The output of a servo carries the user's arm on a 25-tooth, 5.9 mm spline with an M3 screw, and delivers 0.9 N m at stall with 45 N of side pull near its tip. Heights are from the servo's underside: it turns in a 5 mm bearing from 13 to 15.5 and a 6 mm one from 25 to 27.5, is driven at 8:3 by a 12-tooth pinion of module 0.5, shifted outward 0.4 module, 11 mm away with teeth from 19.25 to 22.65, and ends at 32.3 with the arm seated above 28.4. A coupler with a 2.34 mm square end, two corners cut, enters from below up to 15.05 to turn the angle sensor, a 2 x 8 stop pin sits at 5.6 mm radius, and the room is 17.8 mm wide; make 50,000 a year.

Gear, spline and blind keyed socket would take several cutting operations. At 50,000 a year, metal injection moulding forms them together in case-hardening steel. Threading, drilling for the stop pin, hardening, plating and grinding follow, in that order: 0.003 mm of nickel on a ground journal would add 0.006 mm to its diameter and use up its play.

The wheel has 32 teeth, shifted inward, and is 16.6 mm across, which fits the room. Its 3.5 mm face overlaps the pinion by 2.95 mm. The tooth force is 0.9 / 0.008 = 113 N, or 113 / (2.95 x 0.5 x 0.3) = 255 MPa at the root.

The journals are ground 0.005 mm under the bearing bores, so the shaft slides in by hand. A 5.8 mm neck and a 7 mm hub form the shoulders that keep the bearings in place, and both meet the wheel with R0.5.

The shaft is cored 11 mm deep from its foot, which thins the section for sintering. The 2.4 mm socket has two cut corners, so the sensor fits one way only.

The part in CadQuery (millimetres):

```python
"""Output gear. The solid's z = 0 is the shaft's foot, 12.9 above the servo's underside, from which the constants give heights."""

from math import acos, cos, pi, radians, sin, tan
import cadquery as cq

LEAD_IN = 0.3
PRESSURE_ANGLE = 20


class Teeth:
    def __init__(self, module, count, shift, thinning=0.05):
        self.module = module
        self.count = count
        self.shift = shift
        self.thinning = thinning  # in modules

    @property
    def pitch_d(self):
        return self.module * self.count

    @property
    def tip_d(self):
        return self.pitch_d + 2 * self.module * (1 + self.shift)

    @property
    def root_d(self):
        return self.tip_d - 4.5 * self.module

    @property
    def backlash(self):
        return self.thinning * self.module


SHIFT = 0.4
OUTPUT_WHEEL = Teeth(0.5, 32, -SHIFT)
OUTPUT_WHEEL_Z, OUTPUT_WHEEL_T = 18.7, 3.5
EDGE_BREAK = 0.1
PIN_D = 2
STOP_RADIUS = 5.6


class Bearing:
    def __init__(self, bore, outside, width, inner_land, outer_land):
        self.bore = bore
        self.outside = outside
        self.width = width
        self.inner_land = inner_land
        self.outer_land = outer_land


SPLINE_TEETH, SPLINE_D, SPLINE_ROOT_D, SPLINE_LAND, SPLINE_Z, SPLINE_TIP = 25, 5.9, 5.2, 0.1, 28.4, 32.3  # 25T servo spline
ARM_THREAD, ARM_PITCH, ARM_THREAD_L, ARM_DRILL_L, ARM_SINK_D = 3, 0.5, 5, 6.5, 3.4  # M3 for the arm's screw
UPPER_BEARING, UPPER_BEARING_Z = Bearing(6, 10, 2.5, 7.1, 8.9), 25  # MR106
LOWER_BEARING, LOWER_BEARING_Z = Bearing(5, 8, 2.5, 5.9, 7.1), 13  # MR85ZZ
JOURNAL_PLAY = 0.005
SHAFT_END_PLAY = 0.2
SHAFT_FOOT, NECK_D, HUB_D, SHOULDER_R = 12.9, 5.8, 7, 0.5
SOCKET_AF, SOCKET_KEY, SOCKET_L = 2.4, 0.6, 2.5  # for the coupler: a square, keyed by two cut corners, its whole side toward the stop pin
CORING_D, CORING_L, DRILL_POINT = 2.2, 11, 118  # the shaft is cored from its foot
HUB_TOP = UPPER_BEARING_Z - SHAFT_END_PLAY


def level(z):
    return cq.Workplane("XY", origin=(0, 0, z))


def keyed_square(across):
    """A square with its two corners on -x cut off, which fits its mate one way only."""
    return cq.Sketch().rect(across, across).vertices("<X").chamfer(SOCKET_KEY).reset()


def tooth_half_angle(teeth, radius):
    """Half the angle, in radians, that an involute tooth spans at a radius."""
    pressure = radians(PRESSURE_ANGLE)
    here = acos(min(teeth.pitch_d / 2 * cos(pressure) / radius, 1))
    thickness = teeth.module * (pi / 2 + 2 * teeth.shift * tan(pressure)) - teeth.backlash
    return thickness / teeth.pitch_d + tan(pressure) - pressure - tan(here) + here


def gear_outline(teeth):
    """Involute teeth, the first on +x."""
    root, tip = teeth.root_d / 2, teeth.tip_d / 2
    foot = teeth.pitch_d / 2 * cos(radians(PRESSURE_ANGLE))
    radii = [root] + [foot + (tip - foot) * k / 3 for k in range(4)]
    step = 2 * pi / teeth.count

    def flank(middle, side):
        return [(r * cos(middle + side * tooth_half_angle(teeth, r)), r * sin(middle + side * tooth_half_angle(teeth, r)))
                for r in radii]

    outline = cq.Workplane("XY").moveTo(*flank(0, -1)[0])
    for k in range(teeth.count):
        rising, falling, following = flank(k * step, -1), flank(k * step, 1), flank((k + 1) * step, -1)
        outline = (
            outline.lineTo(*rising[1])
            .spline(rising[2:], includeCurrent=True)
            .threePointArc((tip * cos(k * step), tip * sin(k * step)), falling[-1])
            .spline([falling[3], falling[2], falling[1]], includeCurrent=True)
            .lineTo(*falling[0])
            .threePointArc((root * cos((k + 0.5) * step), root * sin((k + 0.5) * step)), following[0])
        )
    return outline.close()


def output_profile():
    """Radii and heights of the output shaft without its teeth, from its foot to the spline's tip."""
    lower, upper = (LOWER_BEARING.bore - JOURNAL_PLAY) / 2, (UPPER_BEARING.bore - JOURNAL_PLAY) / 2
    wheel, wheel_top, collar = OUTPUT_WHEEL.root_d / 2 - 1, OUTPUT_WHEEL_Z + OUTPUT_WHEEL_T, LOWER_BEARING_Z + LOWER_BEARING.width
    return [(r, z - SHAFT_FOOT) for r, z in [
        (lower - LEAD_IN / 2, SHAFT_FOOT), (lower, SHAFT_FOOT + LEAD_IN), (lower, collar), (NECK_D / 2, collar),
        (NECK_D / 2, OUTPUT_WHEEL_Z), (wheel, OUTPUT_WHEEL_Z), (wheel, wheel_top), (HUB_D / 2, wheel_top),
        (HUB_D / 2, HUB_TOP), (upper, HUB_TOP), (upper, SPLINE_Z - 0.2), (SPLINE_D / 2 + 0.01, SPLINE_Z),
        (SPLINE_D / 2 + 0.01, SPLINE_TIP - EDGE_BREAK), (SPLINE_D / 2 - EDGE_BREAK, SPLINE_TIP)]]


def spline_points():
    """The corners of the spline's vee teeth."""
    step, tip, root = 2 * pi / SPLINE_TEETH, SPLINE_LAND / SPLINE_D, SPLINE_LAND / SPLINE_ROOT_D
    tooth = [(SPLINE_D, -tip), (SPLINE_D, tip), (SPLINE_ROOT_D, step / 2 - root), (SPLINE_ROOT_D, step / 2 + root)]
    return [(d / 2 * cos(k * step + a), d / 2 * sin(k * step + a)) for k in range(SPLINE_TEETH) for d, a in tooth]


length = SPLINE_TIP - SHAFT_FOOT
gear = (
    cq.Workplane("XZ")
    .polyline([(0, 0), *output_profile(), (0, length)])
    .close()
    .revolve(360, (0, 0, 0), (0, 1, 0))
    .edges("%CIRCLE")
    .filter(lambda e: e.radius() < HUB_D / 2 + 0.1
            and -0.1 < e.Center().z + SHAFT_FOOT - OUTPUT_WHEEL_Z < OUTPUT_WHEEL_T + 0.1)
    .fillet(SHOULDER_R)
)
wheel = gear_outline(OUTPUT_WHEEL).extrude(OUTPUT_WHEEL_T)
gear = gear.union(wheel.translate((0, 0, OUTPUT_WHEEL_Z - SHAFT_FOOT)))
gear = gear.cut(
    level(SPLINE_Z - SHAFT_FOOT)
    .circle(SPLINE_D)
    .polyline(spline_points())
    .close()
    .extrude(SPLINE_TIP - SPLINE_Z)
)
drill = (ARM_THREAD - ARM_PITCH) / 2
gear = (
    gear.copyWorkplane(level(length))
    .cskHole(ARM_THREAD, ARM_SINK_D, 90, depth=ARM_THREAD_L)
    .copyWorkplane(level(length))
    .hole(2 * drill, depth=ARM_DRILL_L)
    .cut(cq.Workplane(obj=cq.Solid.makeCone(
        drill, 0, drill / tan(radians(DRILL_POINT / 2)),
        cq.Vector(0, 0, length - ARM_DRILL_L), cq.Vector(0, 0, -1))))
)

# Coring, the socket for the coupler, and the stop pin's hole
gear = (
    gear.cut(cq.Workplane(obj=cq.Solid.makeCone(CORING_D / 2, CORING_D / 2 - 0.1, CORING_L)))
    .cut(level(0).placeSketch(keyed_square(SOCKET_AF)).extrude(SOCKET_L))
    .faces("<Z")
    .edges("%LINE")
    .chamfer(2 * EDGE_BREAK)
    .copyWorkplane(cq.Workplane("XY", origin=(STOP_RADIUS, 0, OUTPUT_WHEEL_Z + OUTPUT_WHEEL_T - SHAFT_FOOT)))
    .cskHole(PIN_D, PIN_D + 2 * EDGE_BREAK, 90, depth=OUTPUT_WHEEL_T)
)

result = gear
```
